- Grip at the front of a centrifuge's hinged lid. One hand lifts the lid by it and presses it shut.
- Datum: the lid's centre, at the height of its flat brim; mm.
- Lid: polycarbonate, 4.5 thick, rim radius 198 and 10 deep. M3 x 10 screws, with 0.8 washers under their heads, come up through it 184 forward, 20 left and right of centre.
- A steel latch striker is held between lid and handle. Its flange, 1.9 thick and 56 wide, lies on the brim and runs from 176 to 203 forward, with a 10.3 hole round each screw. Its blade, 26 wide, hangs down at 211.5 to 213.5 forward.
- With the lid shut, the blade enters a latch plate whose top lies 21.5 below the brim. Fingers must not get at the blade there.
- The shut lid lies on a rubber ring of radius 201, whose outer edge is 13 below the brim.
- Loads: 150 N upward on a locked lid, 50 N downward to latch it.
- Cleaned with mild detergent.
- 3,000 a year, one per lid.

The handle must pass a 150 N pull into a plastic lid, hold the striker in place and cover its blade. I mould it in PA6-GF30, which is stiff enough for a thin shell and bears the pressure of the nuts.

It is a hollow cap, 78 mm wide, with 2.5 mm side walls. It stands 20 mm out beyond the lid's rim and drops 13 mm below the brim, which gives the fingers an edge to lift.

Two 10 mm bosses go through the striker's holes and rest on the lid. They locate the flange, while the cap's ceiling clamps it. Hexagonal pockets, 5.8 mm across flats, keep the M3 nuts from turning and let them lie flush with the top. A 150 N pull near the front edge, 41 mm from the cap's back edge, pries on the nuts, 12 mm from it: 150 × 41 / 12 ≈ 510 N, or 34 MPa on the 7.5 mm² under each, from the 3.4 mm hole to the 4.6 mm that a chamfered M3 nut is sure to bear on. PA6-GF30, good for about 100 MPa when moist, bears that.

A U-shaped guard, 58 mm wide, surrounds the blade at front and sides. It reaches 17 mm below the brim and leaves 4.5 mm above the latch plate, too little for a finger.

CAD program (CadQuery, mm):

```python
"""Handle."""

import math

import cadquery as cq

DRAFT = 1
CLEAR_M3 = 3.4
LID_R = 198
HANDLE_W, HANDLE_Y0, HANDLE_Y1, HANDLE_Z0, HANDLE_Z1, HANDLE_T, HANDLE_CORNERS = 78, -218, -172, -13, 4.5, 2.5, (13, 10)
GUARD_W, GUARD_Z0, GUARD_T, GUARD_DEPTH, HANDLE_BOSS = 58, -17, 2, 9, 10
HANDLE_SCREWS = [(-20, -184), (20, -184)]
NUT_POCKET_AF, NUT_POCKET_FLOOR = 5.8, 2.1
STRIKER_T = 1.9


def turned(*outline):
    """A body of revolution about z, from (radius, height) corners."""
    return cq.Workplane("XZ").polyline(outline).close().revolve(360, (0, 0, 0), (0, 1, 0))


def nut_pockets(spots, top):
    """Holes for the lid's screws, under hexagonal pockets that hold their nuts."""
    pockets = (
        cq.Workplane("XY", origin=(0, 0, NUT_POCKET_FLOOR))
        .pushPoints(spots)
        .polygon(6, NUT_POCKET_AF / math.cos(math.radians(30)))
        .extrude(top)
    )
    holes = cq.Workplane("XY").pushPoints(spots).circle(CLEAR_M3 / 2).extrude(top, both=True)
    return pockets.union(holes)


def handle_body(inset):
    plan = (
        cq.Sketch()
        .rect(HANDLE_W - 2 * inset, HANDLE_Y1 - HANDLE_Y0 - 2 * inset)
        .vertices("<Y")
        .fillet(HANDLE_CORNERS[0] - inset)
        .reset()
        .vertices(">Y")
        .fillet(HANDLE_CORNERS[1] - inset)
        .reset()
    )
    return (
        cq.Workplane("XY", origin=(0, (HANDLE_Y0 + HANDLE_Y1) / 2, HANDLE_Z0))
        .placeSketch(plan)
        .extrude(HANDLE_Z1 - HANDLE_Z0 - inset * (HANDLE_Z1 - STRIKER_T) / HANDLE_T, taper=DRAFT)
        .faces(">Z")
        .edges()
        .fillet(3.5 - inset)
    )


def lid_room(flare=9):
    """What the handle leaves free for the lid's rim and the rubber ring under it."""
    return turned((0, 0), (LID_R + 0.5, 0), (LID_R + 0.5 + flare, 2 * HANDLE_Z0), (0, 2 * HANDLE_Z0))


guard_y = HANDLE_Y0 + HANDLE_T - 0.5

# guard round the striker
guard_plan = (
    cq.Sketch()
    .polygon([
        (-GUARD_W / 2, guard_y),
        (GUARD_W / 2, guard_y),
        (GUARD_W / 2, guard_y + GUARD_DEPTH),
        (GUARD_W / 2 - GUARD_T, guard_y + GUARD_DEPTH),
        (GUARD_W / 2 - GUARD_T, guard_y + GUARD_T),
        (-GUARD_W / 2 + GUARD_T, guard_y + GUARD_T),
        (-GUARD_W / 2 + GUARD_T, guard_y + GUARD_DEPTH),
        (-GUARD_W / 2, guard_y + GUARD_DEPTH),
        (-GUARD_W / 2, guard_y),
    ])
    .vertices(">>Y[1]")
    .fillet(0.8)
    .reset()
    .vertices("<Y")
    .fillet(2.5)
    .reset()
)
guard = (
    cq.Workplane("XY", origin=(0, 0, STRIKER_T))
    .placeSketch(guard_plan)
    .extrude(GUARD_Z0 - STRIKER_T, taper=DRAFT / 2)
)
bosses = cq.Workplane("XY").pushPoints(HANDLE_SCREWS).circle(HANDLE_BOSS / 2).extrude(STRIKER_T)

result = (
    handle_body(0)
    .cut(handle_body(HANDLE_T))
    .cut(lid_room())
    .union(guard)
    .union(bosses)
    .cut(nut_pockets(HANDLE_SCREWS, HANDLE_Z1))
)
```
